Middle of three stacked plates in a hand-driven stage. It moves ±12.7 mm along X and carries the top plate, which moves ±12.7 mm along Y. Origin: centre of its lower rail seats.

- Below: two X rails, 8 mm high, inner sides at y ±43, M4 threads at y ±46.5, x ±12.5 and ±37.5. Fixed rails of equal height start at y ±52.7. The lowest plate is at z -8.
- Above: two Y rails over x ±41.7 to ±50, M4 threads at x ±46.5, y ±12.5 and ±37.5; 3 mm dowels locate the right one at y ±25. The top plate and its rails slide close above, between them.
- Through the middle: a 48 mm bellows and four 8 mm pins at (±24, ±22.5), moving with Y.
- Side fittings: x 50.8, two M3 (y ±6.2, z 7.15); x -50.8, two M5 (y ±25.4, z 6.35); y -50, two M5 (x ±6.35, z 6.35).
- 230 N at most, any attitude; light; baked at 200 °C; 100 yearly.

Y must be square to X, so the lower rail seats and the dowel holes for the right Y rail are milled in one set-up. The plate is 6061-T6, anodised: about 0.2 kg, where steel would weigh nearly 0.6 kg.

A land 4 mm high under the plate backs the X rails at y ±43. It is 76 mm long and so ends 5 mm short of the Y rails' screw heads, which hang in the 8 mm gap below. The X rails' screws come from above, where the top plate passes, so their heads are sunk 4.5 mm. Those pockets run out through the edges, since the holes are only 3.5 mm from them.

The opening is 58 x 80 mm with 5.5 mm corners, which the pins clear by 0.6 mm at full travel. Between the Y rails' seats the top is relieved by 0.4 mm, so the moving rails don't rub.

At 12.7 mm thick, the plate keeps 3.4 mm of metal straight above and below the M5 threads in its edges, though a screw-head pocket passes within 0.5 mm of each front one.

CAD program (CadQuery, mm):

```python
"""Middle plate."""

import cadquery as cq

PLATE = 12.7
WIDTH = 101.6  # along X
PRESS = 0.02
PITCH = {3: 0.5, 4: 0.7, 5: 0.8, 6: 1.0, 8: 1.25}
CLEARANCE = {3: 3.4, 4: 4.5, 5: 5.5, 6: 6.6, 8: 9.0}
COUNTERBORE = {3: 6.0, 4: 7.6, 5: 9.5, 6: 10.5, 8: 14.0}
M3_TAP = 7
M5_TAP = 10
CARRIAGE_TOP = 94.5
CARRIAGE_Z = CARRIAGE_TOP - PLATE
CARRIAGE_MID = CARRIAGE_Z + PLATE / 2
HEAD_SINK_M4 = 4.5
RAIL_H = 8
RAIL_PAIR = 18
RAIL_HOLES = (-37.5, -12.5, 12.5, 37.5)
RAIL_HOLE_OFF = 5.5
X_WAY, Y_WAY = 52, 41  # roller lines from the middle
RAIL_RELIEF = 0.4
DOWEL_D = 3
DOWEL_AT = 25
MIDDLE_Z = CARRIAGE_TOP + RAIL_H
MIDDLE_L = 100
MIDDLE_OPENING = (58, 80, 5.5)  # width, length and corners: clears the bellows and the stop pins
X_LAND_L, X_LAND_H = 76, 4  # the inner X rails bear on its sides
X_LAND_W = 2 * X_WAY - RAIL_PAIR
GIB_PLATE_SCREW_Y = 25.4
BRACKET_SCREW_OFF = 6.35
SPINDLE_RISE = 21.5
X_SPINDLE_Z = CARRIAGE_MID + SPINDLE_RISE
RECEIVER_SCREW_OFF = 6.2
SIDES = (-1, 1)
Y_DOWELS = [(Y_WAY + RAIL_HOLE_OFF, s * DOWEL_AT) for s in SIDES]
X_INNER_HOLES = [(x, s * (X_WAY - RAIL_HOLE_OFF)) for s in SIDES for x in RAIL_HOLES]
Y_OUTER_HOLES = [(s * (Y_WAY + RAIL_HOLE_OFF), y) for s in SIDES for y in RAIL_HOLES]


def tap_blind(places, size, depth):
    """A thread at its major diameter; the tap drill goes three pitches deeper."""
    return places.cboreHole(round(size - PITCH[size], 1), size, depth, depth + 3 * PITCH[size])


mid = PLATE / 2
top = cq.Workplane("XY", origin=(0, 0, PLATE))
front = cq.Workplane("XZ", origin=(0, -MIDDLE_L / 2, mid))
left = cq.Workplane("ZY", origin=(-WIDTH / 2, 0, mid))
right = cq.Workplane("YZ", origin=(WIDTH / 2, 0, X_SPINDLE_Z - MIDDLE_Z))

opening_w, opening_l, opening_r = MIDDLE_OPENING
opening = cq.Workplane("XY").box(opening_w, opening_l, 4 * PLATE).edges("|Z").fillet(opening_r)

plate = (
    cq.Workplane("XY")
    .box(WIDTH, MIDDLE_L, PLATE, centered=(True, True, False))
    .union(cq.Workplane("XY").rect(X_LAND_L, X_LAND_W).extrude(-X_LAND_H))
    .cut(opening)
    .cut(top.rect(2 * Y_WAY, MIDDLE_L).extrude(-RAIL_RELIEF))
)
plate = plate.copyWorkplane(top).pushPoints(X_INNER_HOLES + Y_OUTER_HOLES).hole(CLEARANCE[4], PLATE)
plate = plate.copyWorkplane(top).pushPoints(Y_DOWELS).hole(DOWEL_D - PRESS, PLATE)

# The head pockets of the X rails' screws run out through the edges
plate = (
    plate.copyWorkplane(top)
    .pushPoints([(x, s * MIDDLE_L / 2) for s in SIDES for x in RAIL_HOLES])
    .slot2D(MIDDLE_L - 2 * (X_WAY - RAIL_HOLE_OFF) + COUNTERBORE[4], COUNTERBORE[4], 90)
    .cutBlind(-HEAD_SINK_M4)
)

plate = (
    plate.copyWorkplane(front)
    .pushPoints([(s * BRACKET_SCREW_OFF, 0) for s in SIDES])
    .hole(5, MIDDLE_L / 2)  # M5 through to the opening
)
plate = tap_blind(
    plate.copyWorkplane(left).pushPoints([(0, s * GIB_PLATE_SCREW_Y) for s in SIDES]), 5, M5_TAP
)
plate = tap_blind(
    plate.copyWorkplane(right).pushPoints([(s * RECEIVER_SCREW_OFF, 0) for s in SIDES]), 3, M3_TAP
)

result = plate
```
